Two joints of a clamp cylinder, its mounting and its rod end, use the same hinge pin, so we need 8,000 a year. In both, a tongue at least 16.1 mm wide sits between two cheeks that measure 40 mm over their outer faces. All the holes are 12 mm; one pair of cheeks has lined bushes whose middles lie 14.5 mm from the centre plane. The load is 2.1 kN across the pin, reversing with each stroke, and the mounting swings some 30 degrees. Fitters must be able to take the pin out on the line with pliers. Nothing limits the room beyond the cheeks.

Pliers on the line point to split pins, with a plain 2.3 mm washer inside each. A headed pin would save one of them but needs more bar and comes out from one side only. This one is plain, turned from bright C45 bar, cross-drilled in a jig and blackened.

At 11.95 mm diameter it slides into the 12 mm holes by hand. Half the load at each cheek, about 10.5 mm from the tongue's half, bends it with 11 N·m, or 66 MPa, which is low for C45.

The 3.2 mm cross holes are 48.6 mm apart. Cheeks and washers take 44.6 mm, so 0.8 mm is left between the holes' inner edges and the joint can't bind. The pin is 58 mm long, which leaves 3.1 mm of steel outside each hole. The ends have 1 mm chamfers for easy entry.

The model, in CadQuery:

```python
"""Pin."""

import cadquery as cq

PIN_D = 12
PIN_L, PIN_PLAY, PIN_CHAMFER, COTTER_HOLE_D, COTTER_SPAN = 58, 0.05, 1, 3.2, 48.6

pin = (
    cq.Workplane("XY")
    .circle((PIN_D - PIN_PLAY) / 2)
    .extrude(PIN_L / 2, both=True)
    .faces("<Z or >Z")
    .edges()
    .chamfer(PIN_CHAMFER)
)
cotter_holes = (
    cq.Workplane("XZ")
    .pushPoints([(0, side * COTTER_SPAN / 2) for side in (1, -1)])
    .circle(COTTER_HOLE_D / 2)
    .extrude(PIN_D, both=True)
)

result = pin.cut(cotter_holes)
```
